A racing quadcopter needs a propeller that turns anticlockwise, seen from above, and survives clumsy landings.

- It gives 10.5 N standing at 23,700 rpm, and reaches 27,000 rpm in flight.
- The next propeller's axis is 144 mm away, and that propeller is the same size.
- The frame's nearest post stands at the blades' height, its near side 67 mm from the axis.
- It slides on a 5 mm shaft and sits on a flat 12 mm across. The shaft's M5 thread starts 6.4 mm above that flat.
- A nut with a flange of 10.4 mm clamps it from above.
- The motor's top lies 0.7 mm below the flat and is 28 mm across.
- It must run true, and should be tough rather than brittle.
- 4,000 a year for new craft, plus replacements.

Twisted blades needed by the thousand call for injection moulding, and polycarbonate gives the toughness. At 128 mm across, neighbouring discs stay 16 mm apart, and the tips pass the frame's post with 3 mm to spare, which is the tighter limit. Three blades give half as much area again as two of the same chord.

Centrifugal load sizes the root. A blade of about 1.1 g, centred 31 mm out, pulls with some 270 N at 27,000 rpm. Over about 20 mm² of root that is 14 MPa, before bending. The blade therefore thickens inward, from 0.9 mm at the tip to over 2 mm, and meets the hub with a 0.8 mm radius.

The hub is 13.5 mm across and 7 mm high, so the nut clamps it before the shaft's thread runs out. Three curved pockets from below leave walls of about 1.4 mm, which cool evenly, and a solid rib stays behind each blade. The pockets have 0.6 degrees of draft. Under each blade the mould's lower half forms the hub's wall, and a wall that widened all the way down would catch the steel there by some 0.04 mm. The wall is therefore bellied: widest halfway up, where the mould parts between the blades, it curves in toward both ends by 0.6 degrees on average. The blades slant across that height, which leaves less than 0.003 mm against either half, too little to catch. The gate is on the axis for even filling, and reaming the bore to 5.03 mm removes it.

The part in build123d (millimetres):

```python
"""Propeller CCW."""

import functools
import math
from build123d import *

UP = (Align.CENTER, Align.CENTER, Align.MIN)
LEAD_IN = 0.3
BLADES, HUB_D, HUB_H, PROP_BORE, HUB_DRAFT = 3, 13.5, 7, 5.03, 0.6
POCKET_R, POCKET_W, POCKET_H, POCKET_ARC = 4.6, 1.5, 5.4, 82
BLADE_ROWS = [(5, 3.2, 4.6, -3.6, 1.9, 2.6, 1.4), (10, 5, 5.3, -5.3, 1.1, 2.3, 0.9), (16, 6.2, 5.8, -7, 0, 1.9, 0.6), (24, 6.8, 6.2, -8.5, -0.5, 1.7, 0.6),
              (32, 7, 6.2, -8.7, 0.2, 1.5, 0.6), (42, 6.2, 5.8, -8, 1.1, 1.4, 0.6), (52, 4.7, 5, -6.6, 1.6, 1.3, 0.6), (58, 3.3, 4.3, -5.4, 1.9, 1.2, 0.6),
              (62, 1.4, 3.7, -4.5, 2.1, 1.1, 0.6), (64, -2.4, 2.8, -4.3, 2.3, 0.9, 0.6)]
BLADE_ROOT_R, CAMBER = 0.8, 0.04
AEROFOIL = ((0, 0), (0.15, 0.4), (0.4, 0.85), (0.65, 1), (0.88, 0.7), (1, 0))  # share of the chord from the trailing edge, share of the thickness


def blade_line(row, lift):
    """Points of one blade section from the trailing to the leading edge: lift 1 its back, -1 its face, 0 its camber line."""
    x, lead_y, lead_z, trail_y, trail_z, thick, edge = row
    chord = math.hypot(lead_y - trail_y, lead_z - trail_z)
    return [(x, trail_y + (lead_y - trail_y) * s,
             trail_z + (lead_z - trail_z) * s + CAMBER * chord * 4 * s * (1 - s) + lift * (edge + (thick - edge) * share) / 2) for s, share in AEROFOIL]


@functools.cache
def blade():
    sections = []
    for row in BLADE_ROWS:
        back, face = blade_line(row, 1), blade_line(row, -1)
        sections.append(Wire([Edge.make_spline([Vector(p) for p in back], parameters=[s for s, _ in AEROFOIL]), Edge.make_line(back[-1], face[-1]),
                              Edge.make_spline([Vector(p) for p in face], parameters=[s for s, _ in AEROFOIL]), Edge.make_line(face[0], back[0])]))
    return Solid.make_loft(sections)


def hub():
    """Its wall is widest halfway up and curves in toward both ends, so that each half of the mould leaves it freely."""
    wall_h = HUB_H - LEAD_IN
    end_r = (HUB_D - wall_h * math.tan(math.radians(HUB_DRAFT))) / 2
    with BuildPart() as part:
        with BuildSketch(Plane.XZ):
            with BuildLine():
                ThreePointArc((end_r, 0), (HUB_D / 2, wall_h / 2), (end_r, wall_h))  # one smooth face for the blades' root radii
                Polyline((end_r, wall_h), (end_r - LEAD_IN, HUB_H), (0, HUB_H), (0, 0), (end_r, 0))
            make_face()
        revolve(axis=Axis.Z)
    return part.part


def bladed_hub():
    """Each blade thickens toward its root and blends into the hub all round."""
    with BuildPart() as body:
        add(hub(), rotation=(0, 0, 180 / BLADES))
        with PolarLocations(0, BLADES):
            add(blade())
        roots = [e for e in body.edges().filter_by(GeomType.BSPLINE) if math.hypot(e.center().X, e.center().Y) < HUB_D]
        fillet(roots, BLADE_ROOT_R)
    return body.part


def hub_pockets():
    """The three pockets, which the mould's core forms."""
    lean = 2 * math.tan(math.radians(HUB_DRAFT))
    with BuildPart() as pocket:
        for z in (0, POCKET_H):
            with BuildSketch(Plane.XY.offset(z)):
                with BuildLine(mode=Mode.PRIVATE) as arc:
                    CenterArc((0, 0), POCKET_R, (360 / BLADES - POCKET_ARC) / 2, POCKET_ARC)  # a rib stays behind each blade
                SlotArc(arc.edge(), POCKET_W - lean * z)
        loft()
    with BuildPart() as pockets:
        with PolarLocations(0, BLADES):
            add(pocket.part)
    return pockets.part


body, pockets = bladed_hub(), hub_pockets()
with BuildPart() as propeller:
    add(body)
    add(pockets, mode=Mode.SUBTRACT)
    Cylinder(PROP_BORE / 2, HUB_H, align=UP, mode=Mode.SUBTRACT)  # reamed, which takes away the central gate

result = propeller.part
```
